- Hard inner end of a removable foam tailplane half. It seats on the tail cone, sets the incidence and locks without tools.
- Datum: joiner axis in the seat's face; x outward.
- Foam begins on a slanted line, from x = 19 at the leading edge (70 mm ahead) to x = 37 at the trailing edge (159 mm behind).
- Section: symmetrical, 229 mm chord, about 25 mm thick. The elevator's hinge line is 100 mm behind and needs 1.6 mm of room.
- The seat plate, 2 mm thick, has a 4.2 mm hole 73 mm behind, and a window 3.8 mm long and 9.8 mm high whose front edge is 26 mm ahead. There is free space behind both.
- The tail cone's flank stands past the seat, by 10 mm at the leading edge and 5 mm at the window. Its recess is about 0.5 mm larger than the section all round, with a slot 30 mm high from 20.5 to 28.5 mm ahead.
- An 8 mm spar on the datum axis and a 12 x 6 mm connector 21 mm behind pass into the foam.
- Pitching moment 0.6 N m, handling pull 20 N. Sun.
- Both sides of the aircraft: 2,000 a year.

Lock, peg and end cap in one piece call for injection moulding, and the sun for ASA. The shape is symmetrical about the chord plane, so one mould serves left and right.

It is a tray with 1.6 mm walls, open toward the tail cone, its web glued to the foam. Only the leading edge is solid, 4.8 mm deep, and may show a sink mark. A 4 mm peg reaches 8 mm past the seat's outer face. A rib ties it to both skins, since it takes 0.6 N m/73 mm = 8 N.

The hook is a blade about 23 mm long with a 0.8 mm square barb. The barb goes 0.3 mm past the plate, so that it always springs out. Snapping in strains a 2.1 mm root by 1.5 x 2.1 x 0.8/23² = 0.5 %. The blade is 28 mm high and stands 2 to 3 mm out of both skins, where finger and thumb press it aft to let go. They press about 8 mm from the root, which strains it by 3 x 2.1 x 0.8/(8 x (3 x 23 - 8)) = 1.0 %; ASA yields at about 3 %.

A window in the web lets the mould form the barb without a slide.

The part in CadQuery (millimetres):

```python
"""Tailplane root, in the aircraft's x and y: the datum lies at x = 44, y = -872; y points forward, and z = 0 is the chord plane."""

import math
import cadquery as cq

GLUE = 0.1  # play of a glued seat
SKIN, WEB = 1.6, 2  # rims and webs of the plastic fittings
EDGE = 3.4
TAILPLANE_Z, TAIL_HALF, SEAT_X = 88, 0.052, 44
TAIL_ROWS = [(SEAT_X, -802, -1031), (290, -846, -1019)]  # x, leading edge, trailing edge
WEDGE = [(63, -802), (81, -1031)]  # the line in which the black root fittings meet the foam
TAIL_SPAR_Y = -872
TAIL_SPAR_D = 8
TAIL_PEG_Y = -945
TAIL_PEG_D = 4
TAIL_PEG_L = 8
HOOK_Y, HOOK_W, HOOK_T, BARB = -846, 9, 1.8, 0.8  # a square barb locks each tailplane half
HOOK_ROOM = 0.3  # the barb goes this far past the seat, so that it always springs out
HOOK_TAB, HOOK_SLOT = 28, (-4.2, 1)  # its blade stands out of both skins, and is pressed aft to let go
TAIL_PLUG = (12, 6, 27)
HINGE_GAP = 1.6
ELEVATOR_AT = (104, -972, TAILPLANE_Z)
SERVO_Y = 62
SERVO_LEAD = (4, 17, 0)


def tan(degrees):
    return math.tan(math.radians(degrees))


def between(a, b, first):
    """The row that lies in a straight line between two rows, at that value of their first column."""
    return [u + (v - u) * (first - a[0]) / (b[0] - a[0]) for u, v in zip(a, b)]


def lofted(*wires, ruled=False):
    return cq.Workplane(obj=cq.Solid.makeLoft(list(wires), ruled))


def ordinate(t, depth, edge=EDGE):
    """Height of an aerofoil's surface over the chord at the part t of it (NACA four-digit thickness)."""
    return depth * (2.969 * math.sqrt(t) - 1.26 * t - 3.516 * t ** 2 + 2.843 * t ** 3 - 1.036 * t ** 4) + edge / 2 * t


def band(x, lead, trail, front, back, inset):
    """The stretch of an aerofoil from front to back, thinner by inset above and below."""
    depth = TAIL_HALF * (lead - trail)
    ys = [front + (back - front) * (k / 10) ** 1.6 for k in range(11)]
    upper, lower = ([cq.Vector(x, y, sense * (ordinate((y - lead) / (trail - lead), depth) - inset)) for y in ys]
                    for sense in (1, -1))
    return cq.Wire.assembleEdges([
        cq.Edge.makeSpline(upper),
        cq.Edge.makeLine(upper[-1], lower[-1]),
        cq.Edge.makeSpline(lower),
        cq.Edge.makeLine(upper[0], lower[0]),
    ])


TAIL_PLUG_Y = ELEVATOR_AT[1] + SERVO_Y + SERVO_LEAD[1]


def wedge_x(y):
    return between(*[corner[::-1] for corner in WEDGE], y)[1]


def inboard_of_wedge(shift=0):
    """All that lies inboard of the tailplane's foam."""
    ys = (WEDGE[0][1] + 20, WEDGE[1][1] - 20)
    corners = [(0, ys[0]), *[(wedge_x(y) + shift, y) for y in ys], (0, ys[1])]
    return cq.Workplane("XY").polyline(corners).close().extrude(20, both=True)


def wedge_body(start, back, wall=0):
    """A stretch of the tailplane's root section from x = start to the foam, or with wall the hollow in it."""
    def section(x, less):
        lead, trail = between(*TAIL_ROWS, x)[1:]
        return band(x, lead, trail, lead - 3 * wall - 0.02, back + less, wall + less - 0.3)

    wedge = lofted(section(start - bool(wall), 0), section(WEDGE[1][0] + 1, 0.4))
    return wedge.intersect(inboard_of_wedge(-wall))


ROOT_BACK = ELEVATOR_AT[1] + HINGE_GAP
HOOK_ROOT, HOOK_CATCH = wedge_x(HOOK_Y) - 1, SEAT_X - WEB - HOOK_ROOM


def hook_slot():
    """The way through both skins in which the hook's blade bends."""
    return (
        cq.Workplane("YZ", origin=(SEAT_X - 1, HOOK_Y + sum(HOOK_SLOT) / 2, 0))
        .rect(HOOK_SLOT[1] - HOOK_SLOT[0], 2 * HOOK_TAB)
        .extrude(HOOK_ROOT - SEAT_X, taper=0.6)
    )


def hook(x, back, front, high):
    y0, y1, z = HOOK_Y - back, HOOK_Y + front, high / 2
    return cq.Wire.makePolygon(
        [cq.Vector(x, y0, -z), cq.Vector(x, y1, -z), cq.Vector(x, y1, z), cq.Vector(x, y0, z)], close=True
    )


peg_root = wedge_x(TAIL_PEG_Y) - 0.8

# a web ties the peg to both skins
web = (
    cq.Workplane("YZ", origin=(peg_root, TAIL_PEG_Y, 0))
    .rect(1.6, 40)
    .extrude(-(peg_root - SEAT_X - 0.5), taper=0.55)
)
room = wedge_body(SEAT_X, ROOT_BACK + SKIN, SKIN).cut(web)

root = wedge_body(SEAT_X, ROOT_BACK).cut(room).cut(hook_slot())

# The hook clicks behind the seat plate; its barb is moulded through the window under it
root = (
    root
    .union(lofted(hook(HOOK_ROOT, HOOK_T + 0.6, -0.45, HOOK_TAB + 0.5),
                  hook(SEAT_X + 0.5, HOOK_T + 0.35, -0.7, HOOK_TAB)))
    .union(lofted(hook(HOOK_ROOT, HOOK_T + 0.3, -0.3, HOOK_W + 0.6),
                  hook(HOOK_CATCH, HOOK_T, 0, HOOK_W)))
    .union(lofted(hook(HOOK_CATCH, HOOK_T, BARB, HOOK_W),
                  hook(HOOK_CATCH - 1, HOOK_T - 0.02, BARB - 0.02, HOOK_W - 0.1),
                  hook(HOOK_CATCH - 4.5, HOOK_T - 0.1, -0.6, HOOK_W - 0.4), ruled=True))
)
root = root.cut(
    cq.Workplane("XY", origin=(HOOK_ROOT - 1.5, HOOK_Y - 0.3, -HOOK_W / 2 - 1))
    .box(4.5, 3.3, HOOK_W + 2, centered=False)
)

reach = peg_root - SEAT_X  # the peg has its nominal size in the seat plate
peg = cq.Solid.makeCone(
    TAIL_PEG_D / 2 + reach * tan(0.55),
    TAIL_PEG_D / 2 - TAIL_PEG_L * tan(0.55),
    reach + TAIL_PEG_L,
    cq.Vector(peg_root, TAIL_PEG_Y, 0),
    cq.Vector(-1, 0, 0),
)
root = root.union(cq.Workplane(obj=peg))

spar = cq.Workplane("YZ", origin=(SEAT_X, TAIL_SPAR_Y, 0)).circle((TAIL_SPAR_D + GLUE) / 2).extrude(40)
plug = (
    cq.Workplane("YZ", origin=(SEAT_X, TAIL_PLUG_Y, 0))
    .rect(TAIL_PLUG[0] + 0.2, TAIL_PLUG[1] + 0.2)
    .extrude(90 - SEAT_X)
    .edges("|X")
    .fillet(1)
)

result = root.cut(spar).cut(plug)
```
